In a TV mount's folding arm, this front member carries the screen's head from the elbow. Its two upright axes are 162 mm apart. At the head axis it holds a bush 14.04 mm in diameter and 30 mm long, flush at top and bottom; at the elbow it is joined for good to the middle of an upright round post, 20 mm in diameter. The head swings 90° to each side, and its edges then stand 10.5 mm from the member's centreline, with an opening 33.5 mm high. The load is 196 N, acting 71 mm beyond the head axis. A plastic cap closes the free end. The mount is used indoors, and one goes into each of 100,000 a year.

The moment is greatest at the post: 196 N × 0.233 m = 46 N m. A mild steel tube of 30 x 20 x 1.5 mm has a section modulus of about 1,080 mm³, so it sees 42 MPa. Its height matches the bush, and its 10 mm half width passes the head's edges with 0.5 mm to spare.

The elbow end is coped to a 10 mm radius, so the tube sits against the post and is welded round the joint. It is sawn 5.3 mm short of the post's axis, where the inner faces of its side walls meet the post. Outside that line a groove stays open for the weld.

After sawing, the cope and the 14 mm bush seat are cut in one mill set-up, which keeps the two axes parallel. The tube runs 10.2 mm past the head axis to carry the cap. It is coated after welding, with the seat masked.

CAD program (FreeCAD, mm):

```python
"""Link. The front link, coped at its rear end to fit the post."""

from math import sqrt

import FreeCAD as App
import Part
from FreeCAD import Vector

TUBE_W, TUBE_H, TUBE_WALL, TUBE_R = 20, 30, 1.5, 2.5
LINK_SPAN = 162
BUSH_D = 14
CAP_NOSE = 12
CAP_END = 1.3
SAW_PLAY = 0.5  # a tube that is sawn long or short still fits
CAP_FLOOR = CAP_NOSE - CAP_END
TUBE_OVER = CAP_FLOOR - SAW_PLAY
POST_D = 20
LINK_SHORT = sqrt((POST_D / 2) ** 2 - (TUBE_W / 2 - TUBE_WALL) ** 2)  # where its side walls meet the post
start = -TUBE_OVER
end = LINK_SPAN - LINK_SHORT
holes = [(0, BUSH_D), (LINK_SPAN, POST_D)]


def rounded_bar(width, height, radius):
    bar = Part.makeBox(width, end - start, height, Vector(-width / 2, start, -height / 2))
    long_edges = [e for e in bar.Edges if abs(e.tangentAt(e.FirstParameter).y) > 0.9]
    return bar.makeFillet(radius, long_edges)


tube = rounded_bar(TUBE_W, TUBE_H, TUBE_R).cut(
    rounded_bar(TUBE_W - 2 * TUBE_WALL, TUBE_H - 2 * TUBE_WALL, TUBE_R - TUBE_WALL)
)
for y, diameter in holes:
    tube = tube.cut(Part.makeCylinder(diameter / 2, TUBE_H, Vector(0, y, -TUBE_H / 2)))

result = tube
Part.show(result)
```
